Room air enters our acid cabinet through slots in its left wall, and a foam filter mat covers them from inside. Design the holder that keeps the mat against the wall.

Take the middle of the slots as datum. They cover 112 mm front to back and 110 mm in height. The wall is polypropylene. A deck's underside is 78 mm above the datum, the front wall 95 mm ahead, and the next plate 143 mm behind.

The mat is 121 mm square and 12 mm thick. No air may slip past its edges. A flat grille, 5 mm thick, closes the holder toward the room inside. Four M4 x 16 thumb screws on a 134 mm square hold the grille, so that the mat can be changed without tools.

Acid fumes and rinse water reach this place, but no load worth counting. Yearly need: 60.

The holder is a square ring around the slots. Its 120 mm opening is 1 mm smaller than the mat, so the foam presses on all four sides and no air passes round it. The opening still clears the slots by 4 mm front and back and by 5 mm above and below. Its corners have the 5 mm radius of the cutter.

The ring is as thick as the mat, 12 mm. The grille then lies flat on both and keeps the mat in without crushing it. The thumb screws have 11 mm left beyond the grille, all of it in the ring, so their holes are tapped through and need no inserts.

Outside it measures 152 mm. That leaves over 6 mm of plastic outside each screw hole, and stops 2 mm below the deck.

PP stands the fumes and can be welded to the wall. An offcut of sheet is large enough, and the router cuts outline, opening and holes.

The model, in CadQuery:

```python
"""Intake frame. The origin lies over the middle of the slots, on the face that takes the grille; the wall is at z = -12. x points to the back, y up."""

import cadquery as cq

CUTTER_R = 5  # inside corners of routed sheet
MAT_W = 120
MAT_T = 12
GRILLE_W = 152
GRILLE_PITCH = 134
M4 = (4, 0.7)

opening = (
    cq.Workplane("XY")
    .rect(MAT_W, MAT_W)
    .extrude(-MAT_T)
    .edges("|Z")
    .fillet(CUTTER_R)
)

ring = (
    cq.Workplane("XY")
    .rect(GRILLE_W, GRILLE_W)
    .extrude(-MAT_T)
    .edges("|Z")
    .fillet(2 * CUTTER_R)
    .cut(opening)
    .faces(">Z")
    .workplane(origin=(0, 0, 0))
    .rect(GRILLE_PITCH, GRILLE_PITCH, forConstruction=True)
    .vertices()
    .hole(M4[0])
)

result = ring
```
